The wheels of a 600 kg site robot have their drive inside them. This part carries the tyre on the drive's hub. Distances are from the tyre's middle plane, outboard positive.

- The tyre is 100 mm wide, with a bore of 184 mm, and is bonded on.
- The hub's face is at +38 mm, 92 mm across, with a 40 mm spigot 5 mm long and five M8 threads on a 70 mm circle.
- The drive's housing is 110 mm across from +21 to −38 mm, then 120 mm.
- Nothing may stand out beyond the tyre's outer face.
- Load is 1.5 kN, or 3 kN when two wheels carry the machine; torque peaks at 150 N m.
- Wet floors, grit and paint.
- We need 400 a year.

The drive fills the middle, so the rim is a drum that is open inboard, with a web only at its outer end. The web is 12 mm thick, from the hub's face at +38 to the tyre's face at +50. Its five M8 holes are countersunk, which keeps the heads inside the tyre's width. A 40 mm bore centres it on the hub's spigot.

The drum's wall is 8 mm and leaves a 168 mm bore, 24 mm clear of the housing all round. A 4 mm chamfer of metal fills the corner between wall and web, where the overhanging drum is held.

It is turned from 6061 bar. About three quarters of the bar becomes chips, but 400 a year need no casting pattern, and bonding face and bore run true to each other. Powder coating guards it against grit and water. The bonding face, the bore, the hub's 92 mm seat and the countersinks are masked: a coat of 0.08 mm would close the bore by 0.16 mm, too tight for the spigot, and would creep under the screws until they came loose.

The model, in FreeCAD:

```python
"""Rim. Here z runs inboard from the tyre's middle plane, against the brief's distances: the web lies at z -50 to -38."""

import math
import FreeCAD as App
import Part
from FreeCAD import Vector

TYRE_W = 100
RIM_R, RIM_WALL, RIM_WEB, RIM_PCD = 92, 8, 12, 70
CLEARANCE = {3: 3.4, 4: 4.5, 5: 5.5, 6: 6.6, 8: 9, 10: 11}
Z = Vector(0, 0, 1)


def polar(radius, angle):
    return radius * math.cos(math.radians(angle)), radius * math.sin(math.radians(angle))


def bolt_circle(d, count, z, start=0):
    return [Vector(*polar(d / 2, start + k * 360 / count), z) for k in range(count)]


def outline(corners):
    """A face through corners (radius, z); a third number chamfers the corner."""
    points, ends = [Vector(c[0], 0, c[1]) for c in corners], []
    for k, (p, corner) in enumerate(zip(points, corners)):
        if len(corner) > 2:
            a = (points[k - 1] - p).normalize()
            b = (points[(k + 1) % len(points)] - p).normalize()
            ends += [p + a * corner[2], p + b * corner[2]]
        else:
            ends.append(p)
    return Part.Face(Part.makePolygon(ends + ends[:1]))


def turned(profile):
    """Revolves corners (radius, z) about z."""
    return outline(profile).revolve(Vector(0, 0, 0), Z, 360)


def countersunk(places, d, depth):
    """Cutters for ISO 10642 heads, going up from places."""
    r, rim = CLEARANCE[d] / 2, 1.12 * d
    tool = turned([(0, 0), (rim, 0), (r, rim - r), (r, depth), (0, depth)])
    return [tool.translated(place) for place in places]


WHEEL_SCREWS = bolt_circle(RIM_PCD, 5, -TYRE_W / 2, -90)
HUB_FACE = RIM_WEB - TYRE_W / 2


def make_rim():
    half = TYRE_W / 2
    rim = turned([
        (20, -half, 0.5),
        (RIM_R, -half, 1),
        (RIM_R, half, 1),
        (RIM_R - RIM_WALL, half, 1),
        (RIM_R - RIM_WALL, HUB_FACE, 4),
        (20, HUB_FACE, 0.5),
    ])
    return rim.cut(countersunk(WHEEL_SCREWS, 8, RIM_WEB))


result = make_rim()
Part.show(result)
```
